Design the cover over the switches and wiring on the side of a slit valve's actuator. Datum is the mounting face, the front pair of screws and the stem axis.

M3 threads are at 0 and 172 back, 24.5 above and below the axis. The parts inside begin 9 back, and a wire loop reaches 158. An indicator pin, 4 mm across, ends 23 off the face, 18 above the axis, and moves from 13.5 to 81 back; it must be seen, with both end positions marked. Its thicker body ends 20 off the face. The cover also holds a 20 mm round panel connector at 86 back and an M3 earth screw at 57.5, both 18 below the axis. The valve may be 70 thick in all. Clean-room air, wiped with alcohol. 300 a year, and no press tool.

Without a press tool this is a laser-cut and folded box of 1 mm 304. It is 161 long, 70 wide and 23 high, so the end walls clear the striker gear in front and the wire loop behind, and the indicator's tip finishes flush with the outside.

The bends have 1 mm inside radii. The corners are relieved so that the sheet does not tear there, and the end walls stand 0.2 mm inside the side walls, which lets the box close without welding. Feet fold outward at both ends, 10 and 14 mm long, with 3.6 mm holes for the M3 screws.

The indicator's window is 74 x 5: 67.5 of travel, 4 of pin, and 1.25 spare at each end. Two lines 0.3 deep beside it mark open and shut. The connector gets a 20.2 mm hole, and the earth screw one of 3.6.

CAD program (OpenSCAD, mm):

```openscad
// Switch cover. Its origin is the middle of its length, on the mounting face and the stem axis;
// x points forward, y up and z outward. Names ending in _X count from a face of the valve
// 84.5 ahead of the front screws.

$fn = 96;
eps = 0.01;

THICK = 70;
LIFT = 56.5;  // straight travel
CLAMP = 11;   // then cam travel
STROKE = LIFT + CLAMP;
SIDES = [-1, 1];
CLEAR_M3 = 3.4;
COVER_X = -170.5;
COVER_L = 161;
COVER_H = 23;
COVER_T = 1;
COVER_SEAM = 0.2;
COVER_END_W = THICK - 2 * (COVER_T + COVER_SEAM);
COVER_FEET = [[1, 10, COVER_END_W], [-1, 14, 61]];  // end, length and width
COVER_SCREW_X = [-84.5, -256.5];
COVER_SCREW_Z = 24.5;
POINTER_X = -98;
POINTER_Z = 18;
WINDOW_L = 74;
WINDOW_W = 5;
TICK_L = 3;
TICK_W = 0.6;
TICK_H = 0.3;
SOCKET_X = -170.5;
SOCKET_Z = -18;
SOCKET_D = 20;
EARTH_X = -142;
COVER_SCREWS = [for (x = COVER_SCREW_X, s = SIDES) [x, s * COVER_SCREW_Z]];
TICKS = [for (travel = [0, STROKE])
    [POINTER_X - COVER_X - travel, POINTER_Z - (WINDOW_W + TICK_L) / 2]];

t = COVER_T;
half = COVER_L / 2;
wall = COVER_H - 2 * COVER_T;

// Quarter bend about c, from angle a to angle b
function bend(c, r, a, b, n = 24) =
    [for (i = [0:n]) let (q = a + (b - a) * i / n) c + r * [cos(q), sin(q)]];

module both_sides() {
    children();
    mirror([1, 0]) children();
}

module cover_holes() {
    translate([-COVER_X, 0]) {
        translate([POINTER_X - STROKE / 2, POINTER_Z])
            hull()
                for (s = SIDES)
                    translate([s * (WINDOW_L - WINDOW_W) / 2, 0])
                        circle(d = WINDOW_W);
        translate([SOCKET_X, SOCKET_Z])
            circle(SOCKET_D / 2 + 0.1);
        for (p = concat(COVER_SCREWS, [[EARTH_X, SOCKET_Z]]))
            translate(p)
                circle(CLEAR_M3 / 2 + 0.1);
    }
}

// Top, ends and the bends into the feet, seen from the side
module hat() {
    top = [half - 2 * t, wall];
    foot = [half + t, 2 * t];
    both_sides()
        polygon(concat(
            [[0, COVER_H - t]],
            bend(top, t, 90, 0),
            bend(foot, 2 * t, 180, 270),
            [[half + 2 * t, 0], [half + 2 * t, t]],
            bend(foot, t, 270, 180),
            bend(top, 2 * t, 0, 90),
            [[0, COVER_H]]
        ));
}

// Top and side walls, seen from the end
module channel() {
    top = [THICK / 2 - 2 * t, wall];
    both_sides()
        polygon(concat(
            [[THICK / 2 - t, 0]],
            bend(top, t, 0, 90),
            [[0, COVER_H - t], [0, COVER_H]],
            bend(top, 2 * t, 90, 0),
            [[THICK / 2, 0]]
        ));
}

module cover() {
    difference() {
        union() {
            difference() {
                rotate([90, 0, 0])
                    linear_extrude(COVER_END_W, center = true)
                        hat();
                for (s = SIDES)  // corner reliefs
                    translate([-half - eps, s * THICK / 2 - 2 * t, wall])
                        cube([COVER_L + 2 * eps, 4 * t, 2 * t + eps]);
            }
            rotate([90, 0, 90])
                linear_extrude(2 * (half - 2 * t), center = true)
                    channel();
            for (s = SIDES)
                translate([-half, s * (THICK - t) / 2 - t / 2, 0])
                    cube([COVER_L, t, wall]);
            for (f = COVER_FEET)
                translate([f[0] * (half + (f[1] + t) / 2), 0, t / 2])
                    cube([f[1] - t, f[2], t], center = true);
        }
        translate([0, 0, -eps])
            linear_extrude(COVER_H + 2 * eps)
                cover_holes();
        for (p = TICKS)  // each tick runs into the window
            translate([p[0] - TICK_W / 2, p[1] - TICK_L / 2, COVER_H - TICK_H])
                cube([TICK_W, TICK_L + eps, TICK_H + eps]);
    }
}

cover();
```
